This part tilts between two arms and carries a removable camera foot. Datum: middle of the tilt axis, which runs along y; x forward, z up, mm.
- Servo underneath: body x -6.2 to 16.4, y -11.1 to 10.6, z ±6.1. The ears' rear faces are at y -6, holes at x -8.8 and 19, z 0, for 2 x 8 tapping screws.
- Pivot peg on the axis: diameter 4, from y 11 to a shoulder at 13.7.
- The arms' ends have a 5.3 radius about the axis, from y ±14.9 outward.
- Tilt: from 4° front down to 100° front up. A second servo, fixed between the arms, lies below: top z -7.8, x 11.8 to 34.4, y ±6.1.
- Camera foot: top face z 18.2, half width 14.87 there; underside z 10.2, with a window x 9.3 to 21.7, y ±10.6; screw heads 3.2 in diameter, down to z 8.8 at x 15.5, y ±8; a front lip with its inner face at x 28.4; hinge knuckles from x -11.9 rearward.
- Rubber pads 6 x 3 x 3 at x 14.1, y ±10.8 press the foot up.
- Fits by hand under 30 N, doesn't rattle, is freed by a fingertip; the part pressed survives 20 N.
- Servo stall 0.16 N m.
- 6,000 a year, indoors.

The deck's height is settled first: its underside at z 6.2 clears the servo by 0.1 mm and the arms by 0.9 mm. It is 1.8 mm thick and ends 0.3 mm behind the foot's lip.

Two flexible tabs, 1.6 mm thick, hold the foot. Each has a hook 7 mm long that catches the top face by 0.68 mm. Behind the hook the root is solid and thickened inward by 0.8 mm, against the 20 N fingertip. That stress is the one to test.

The pads sit in 0.3 mm seats, so they stand to z 10.7 and are squeezed 0.5 mm. Stops at z 9.7 limit the travel when the foot is pressed in. The brief's pads, 3 mm wide at y ±10.8, would reach in to y 9.3 and run 0.3 mm into the foot's screw heads, which reach y 9.6. Only the outer 1.7 mm of each would lie under the foot beside its window, so the seats are 2.4 mm wide and centred on y ±11.3, for pads 2 mm wide. These clear the heads by 0.7 mm and keep the same 1.7 mm under the foot. The pads' designer is asked for 6 x 2 x 3 at that place, in place of the brief's 6 x 3 x 3.

Below, two gusseted lugs take the servo screws, and an eye with a 4.25 mm bore runs on the peg with 0.4 mm of end play.

Moulded ABS gives the tabs their spring. Slots under the hooks let blades of the core form them.

The part in CadQuery (millimetres):

```python
"""Platform. The clip is the camera foot, and its jaw is the foot's lower part."""

from math import acos, atan2, cos, hypot, radians, sin, tan
import cadquery as cq

DRAFT = 0.6  # degrees, on the deep moulded walls
LEAN = tan(radians(DRAFT))
FAR = 100  # a cut that runs right through
PILOT = {1.4: 1.1, 1.7: 1.3, 2: 1.6, 2.2: 1.7}  # cored holes for tapping screws
SERVO_REAR = -6.2
SERVO_FRONT = 16.4
SERVO_MID = (SERVO_REAR + SERVO_FRONT) / 2
EAR_PITCH = 27.8
EAR_T = 2.2
EAR_DROP = 2.9
EAR_XS = (SERVO_MID - EAR_PITCH / 2, SERVO_MID + EAR_PITCH / 2)
TOWER_H = 3.5
SPLINE_H = 2.8
HORN_T = 1.8
SHOULDER = HORN_T + SPLINE_H + TOWER_H  # from a horn's outer face to its servo's shoulder
FLARE = (17.4, 13.2)
ARM_OUT = FLARE[0]
PEG_D = 4
HORN_FACE = ARM_OUT + HORN_T
TILT_SHOULDER = SHOULDER - HORN_FACE
DECK_Z, DECK_T, DECK_REAR, DECK_FRONT, DECK_HALF, DECK_R = 6.2, 1.8, -11.6, 28.1, 16.7, 7
DECK_TOP = DECK_Z + DECK_T
TAB_REAR, TAB_FRONT, TAB_T, TAB_TOP, HOOK, SLOT_IN = 2.2, 17.6, 1.6, 20.2, 0.8, 13.1
LUG_W, LUG_L, LUG_PILOT, LUG_FOOT, GUSSET_T, GUSSET = 4, 7.5, 6.5, -6, 1.6, (1, 7)
TAB_FOOT = (1.2, 2)
HOOK_L, BUTTRESS = 7, (0.8, 5)  # the hook is at the tab's front; behind it the root is solid and thickened inward
HOOK_REAR = TAB_FRONT - HOOK_L
FRONT_STOP, REAR_STOP_X, STOP_GAP = 16, -7, 0.5  # the gap lets the hooks snap over
PAD, PAD_AT, PAD_SINK = (6, 2, 3), (TAB_FRONT - HOOK_L / 2, 11.3), 0.3  # rubber pads, squeezed 0.5, that press the clip against the hooks, 0.7 clear of its screw heads
LUG_Y = TILT_SHOULDER + EAR_DROP + EAR_T
EYE_Y = 11
EYE_T = 2.3
EYE_R = 4.2
EYE_ROOT = 7
EYE_PLAY = 0.25
CLIP_TOP = 18.2
JAW_Z = 10.2
JAW_T = 1.6
JAW_FRONT = 26


def tangent(a, ra, b, rb, side=1):
    """Where a line touches two circles, on the left (1) or right (-1) of the way from a to b."""
    angle = atan2(b[1] - a[1], b[0] - a[0]) + side * acos((ra - rb) / hypot(b[0] - a[0], b[1] - a[1]))
    return [(c[0] + r * cos(angle), c[1] + r * sin(angle)) for c, r in ((a, ra), (b, rb))]


def patch(z, x0, x1, y0, y1):
    """A level rectangular outline at height z."""
    return cq.Wire.makePolygon([cq.Vector(x0, y0, z), cq.Vector(x1, y0, z), cq.Vector(x1, y1, z), cq.Vector(x0, y1, z)], close=True)


HOOK_Z = CLIP_TOP
TAB_IN = DECK_HALF - TAB_T
PADS = [(PAD_AT[0], side * PAD_AT[1]) for side in (1, -1)]


def tab_slots():
    """The slot under each hook, and the way up to it."""
    rise = HOOK_Z - DECK_TOP
    section = [(SLOT_IN, DECK_Z), (TAB_IN, DECK_Z), (TAB_IN, DECK_TOP), (TAB_IN - rise * LEAN, HOOK_Z), (SLOT_IN + 0.5, HOOK_Z), (SLOT_IN, DECK_TOP)]
    slot = cq.Workplane("YZ", origin=(HOOK_REAR, 0, 0)).polyline(section).close().extrude(HOOK_L)
    return slot.union(slot.mirror("XZ"))


tab_h, hook_in = TAB_TOP - DECK_TOP, TAB_IN - (HOOK_Z - DECK_TOP) * LEAN
lug_h = DECK_Z - LUG_FOOT

# Clip tab: a wall with a small foot at each end, a hook with a lead-in, and a buttress
section = [(TAB_IN, DECK_TOP), (DECK_HALF, DECK_TOP), (DECK_HALF - tab_h * LEAN, TAB_TOP), (TAB_IN - tab_h * LEAN, TAB_TOP)]
hook = [(TAB_IN, HOOK_Z), (TAB_IN, TAB_TOP), (TAB_IN - tab_h * LEAN, TAB_TOP), (hook_in - HOOK, HOOK_Z + 0.2), (hook_in - HOOK, HOOK_Z)]
buttress = [(TAB_IN - BUTTRESS[0], DECK_TOP), (TAB_IN + 0.2, DECK_TOP), (TAB_IN + 0.2, DECK_TOP + BUTTRESS[1])]
side = [(TAB_REAR - TAB_FOOT[0], DECK_TOP), (TAB_FRONT + TAB_FOOT[0], DECK_TOP), (TAB_FRONT, DECK_TOP + TAB_FOOT[1]),
        (TAB_FRONT - tab_h * LEAN, TAB_TOP), (TAB_REAR + tab_h * LEAN, TAB_TOP), (TAB_REAR, DECK_TOP + TAB_FOOT[1])]
tab = (
    cq.Workplane("YZ").polyline(section).close().extrude(FAR, both=True)
    .union(cq.Workplane("YZ", origin=(HOOK_REAR, 0, 0)).polyline(hook).close().extrude(HOOK_L))
    .union(cq.Workplane("YZ", origin=(HOOK_REAR, 0, 0)).polyline(buttress).close().extrude(-FAR))
    .intersect(cq.Workplane("XZ").polyline(side).close().extrude(FAR, both=True))
)

# Pivot eye
touch = tangent((EYE_ROOT, DECK_Z), 0, (0, 0), EYE_R)[1]
thin = (DECK_Z + EYE_R + 1) * LEAN
edge = [(EYE_Y, DECK_Z), (EYE_Y + thin, -EYE_R - 1), (EYE_Y + EYE_T - thin, -EYE_R - 1), (EYE_Y + EYE_T, DECK_Z)]
eye = (
    cq.Workplane("XZ")
    .moveTo(*touch)
    .lineTo(EYE_ROOT, DECK_Z)
    .lineTo(-EYE_ROOT, DECK_Z)
    .lineTo(-touch[0], touch[1])
    .threePointArc((0, -EYE_R), touch)
    .close()
    .extrude(FAR, both=True)
    .cut(cq.Workplane("XZ").circle((PEG_D + EYE_PLAY) / 2).extrude(FAR, both=True))
    .intersect(cq.Workplane("YZ").polyline(edge).close().extrude(FAR, both=True))
)

platform = (
    cq.Workplane("XY", origin=(DECK_REAR, 0, DECK_Z))
    .box(DECK_FRONT - DECK_REAR, 2 * DECK_HALF, DECK_T, centered=(False, True, False))
    .edges("|Z and >X").fillet(DECK_R)
    .edges("|Z and <X").fillet(1)
    .union(tab)
    .union(tab.mirror("XZ"))
    .cut(tab_slots())
    .union(eye)
)

# Seats for the rubber pads, and stops under the clip's jaw
deck_top = cq.Workplane("XY", origin=(0, 0, DECK_TOP))
stop_h = JAW_Z - STOP_GAP - DECK_TOP
platform = (
    platform
    .cut(deck_top.pushPoints(PADS).rect(PAD[0] + 0.4, PAD[1] + 0.4).extrude(-PAD_SINK))
    .union(deck_top.center(JAW_FRONT - JAW_T, 0).slot2D(FRONT_STOP, JAW_T, 90).extrude(stop_h))
    .union(cq.Workplane("XY", origin=(REAR_STOP_X, 0, DECK_TOP)).circle(1).extrude(stop_h))
)

# Lugs for the servo's ears, each with a gusset
for x in EAR_XS:
    root = patch(DECK_Z, x - LUG_W / 2, x + LUG_W / 2, LUG_Y, LUG_Y + LUG_L)
    foot = patch(LUG_FOOT, x - LUG_W / 2 + lug_h * LEAN, x + LUG_W / 2 - lug_h * LEAN, LUG_Y, LUG_Y + LUG_L - lug_h * LEAN)
    platform = platform.union(cq.Workplane(obj=cq.Solid.makeLoft([root, foot], True)))
    root = patch(DECK_Z, x - GUSSET_T / 2, x + GUSSET_T / 2, LUG_Y + 1, LUG_Y + LUG_L + GUSSET[1])
    foot = patch(LUG_FOOT, x - GUSSET_T / 2 + lug_h * LEAN, x + GUSSET_T / 2 - lug_h * LEAN, LUG_Y + 1, LUG_Y + LUG_L + GUSSET[0])
    platform = platform.union(cq.Workplane(obj=cq.Solid.makeLoft([root, foot], True)))
pilots = cq.Workplane("XZ", origin=(0, LUG_Y, 0)).pushPoints([(x, 0) for x in EAR_XS]).circle(PILOT[2] / 2).extrude(-LUG_PILOT)

result = platform.cut(pilots)
```
